- Purpose: ties the two flat arms of a landing-gear link together and gives two pull springs a place to hook on.
- The arms are parallel, 4 mm thick, with 42 mm between their inner faces. Each has a reamed 3.00 mm hole on the bar's axis.
- Both springs hook on midway between the arms. Their wires are 0.7 and 0.25 mm thick, and they pull up to 7.6 and 0.8 N, square to the axis.
- The hooks must stay in the middle while the link swings.
- Nothing may stand proud of the arms' outer faces.
- Outdoor use; 300 pieces a year.

The bar has to keep the arms both together and apart, so it needs a shoulder at each end. I turn it from 6061 aluminium: 5 mm in diameter over the 42 mm between the arms, with a spigot at each end.

The spigots are 3.03 mm, which presses them into the 3.00 mm holes without screws. The whole length is 49.6 mm, so each spigot ends 0.2 mm inside its arm's outer face. Chamfers of 0.3 mm start them in the holes.

A groove 2 mm wide at the middle takes both hooks side by side, since their wires add up to 0.95 mm. Its floor is 3.4 mm in diameter and is the weakest section. With 8.4 N at mid-span between arm centres 46 mm apart, the moment is 97 N mm and the stress about 25 MPa.

CAD program (CadQuery, mm):

```python
"""Link bar."""

import cadquery as cq

EDGE_BREAK = 0.3
LINK_T = 4
LINK_GAP = 42
LINK_BAR_D = 5
LINK_SPIGOT = 3
LINK_BAR_L, LINK_SPIGOT_D, LINK_GROOVE = LINK_GAP + 2 * LINK_T - 0.4, LINK_SPIGOT + 0.03, (3.4, 2)  # the groove takes the springs' hooks

bar = cq.Workplane("XY").cylinder(LINK_BAR_L, LINK_SPIGOT_D / 2).edges("%CIRCLE").chamfer(EDGE_BREAK)
bar = bar.union(cq.Workplane("XY").cylinder(LINK_GAP, LINK_BAR_D / 2))
groove = (
    cq.Workplane("XY", origin=(0, 0, -LINK_GROOVE[1] / 2))
    .circle(LINK_BAR_D)
    .circle(LINK_GROOVE[0] / 2)
    .extrude(LINK_GROOVE[1])
)

result = bar.cut(groove)
```
